This is the lowest front cross-member of a two-column dresser, 40 mm deep, with drawer hardware seated 30 mm above its underside. From its centre, posts stand at ±734 mm with sockets 25 mm deep and 15 mm high, level with the underside and open front to back; a 32 mm upright, cut away over its rear 20 mm, crosses at 0; guides screw down at ±375 mm (22 mm deep) and wear pads at ±37.1 and ±712.9 mm (18 mm deep); a beam screws up at ±28 mm (25 mm deep); and a front panel takes 8 mm dowels at ±200 and ±600 mm, 13 mm up and 21 mm deep. Pad screws lie on the mid-depth line, guide and beam screws 6 mm behind it, a guide can pull up with 290 N midway along a 718 mm opening, and 3,000 are made a year.

A spruce rail of 40 x 30 mm is enough. The guide's pull bends it with 290 x 718 / 4 = 52 Nm, which is about 9 MPa.

Each end has a tenon 25 mm long and 14.8 mm thick, cut from the upper side only, so one pass per end makes it. It keeps the full 40 mm depth for glue. At the centre a lap 32.2 mm wide takes away the front 20 mm, and the upright drops in from the front.

All holes are drilled in jigs. The pilots are 0.5 mm deeper than the screws reach, so no screw bottoms, and the dowel holes have the same spare depth. The beam's screws at ±28 mm stand clear of the lap, where the rail has its whole section. The rail is painted black on the faces that show between the drawers and left bare where it is glued.

CAD program (CadQuery, mm):

```python
"""Front bottom rail."""

import cadquery as cq

HEIGHT = 991
TOP_T = 30
BASE_Z, BASE_H = 65, 52
TOP_Z = HEIGHT - TOP_T
FRONT_W = 746
DEEP_H = 223
GAP = 4
COLUMN_X = (FRONT_W + GAP) / 2
FRONT_Z = [BASE_Z + BASE_H + GAP + row * (DEEP_H + GAP) for row in range(4)]
RAIL_H, UPRIGHT_W = 30, 32
FRAME_D, TENON_L, TENON_T, FIT = 40, 25, 15, 0.2
OPENING, POST_X = 2 * COLUMN_X - UPRIGHT_W, 2 * COLUMN_X - UPRIGHT_W / 2
RAIL_L = 2 * (POST_X + TENON_L)
RAIL_Z = [FRONT_Z[0] - 1 - RAIL_H] + [z - (GAP + RAIL_H) / 2 for z in FRONT_Z[1:]] + [TOP_Z - RAIL_H]  # undersides
BEARER_T = 20
DOWEL_D, DOWEL_L, DOWEL_IN = 8, 30, 9
BASE_DOWEL_X = (-600, -200, 200, 600)
BASE_DOWEL_Z = 103
BEARER_SCREW_X = (-28, 28)
SCREW_IN = 6  # guide and bearer screws stand this far inside the rails' centres
# length, pilot
RAIL_SCREW = (45, 2.5)
SHORT_SCREW = (40, 2.5)
THIN_SCREW = (20, 2)
GUIDE_H = 18
PAD_T = 2
PAD_SCREW_X = 21
PAD_X = (OPENING - FIT) / 2
HANDS = (-1, 1)  # left and right
STAND = (True, True, False)


def pilots(plane, points, screw, passed):
    """For screws that have already passed through so much."""
    length, pilot = screw
    return plane.pushPoints(points).circle(pilot / 2).extrude(-(length - passed + 0.5))


RAIL = (RAIL_L, FRAME_D, RAIL_H)
COLUMNS = [hand * COLUMN_X for hand in HANDS]

top = cq.Workplane("XY", origin=(0, 0, RAIL_H))
underside = cq.Workplane(cq.Plane(origin=(0, 0, 0), xDir=(1, 0, 0), normal=(0, 0, -1)))
front = cq.Workplane("XZ", origin=(0, -FRAME_D / 2, 0))

guide_pilots = pilots(top, [(x, SCREW_IN) for x in COLUMNS], SHORT_SCREW, GUIDE_H)
pad_pilots = pilots(top, [(x + s * (PAD_X - PAD_SCREW_X), 0) for x in COLUMNS for s in HANDS], THIN_SCREW, PAD_T)
# y runs backwards on the underside
bearer_pilots = pilots(underside, [(x, -SCREW_IN) for x in BEARER_SCREW_X], RAIL_SCREW, BEARER_T)
sockets = (
    front.pushPoints([(x, BASE_DOWEL_Z - RAIL_Z[0]) for x in BASE_DOWEL_X])
    .circle(DOWEL_D / 2)
    .extrude(-(DOWEL_L - DOWEL_IN + 0.5))
)

# barefaced tenons
tenon_cuts = (
    cq.Workplane("XY", origin=(0, 0, TENON_T - FIT))
    .rarray(RAIL_L - TENON_L, 1, 2, 1)
    .box(TENON_L, FRAME_D, RAIL_H, centered=STAND)
)

# cross lap
lap = cq.Workplane("XY", origin=(0, -FRAME_D / 2, 0)).box(
    UPRIGHT_W + FIT, FRAME_D / 2, RAIL_H, centered=(True, False, False)
)

result = (
    cq.Workplane("XY")
    .box(*RAIL, centered=STAND)
    .cut(tenon_cuts)
    .cut(lap)
    .cut(guide_pilots)
    .cut(pad_pilots)
    .cut(bearer_pilots)
    .cut(sockets)
)
```
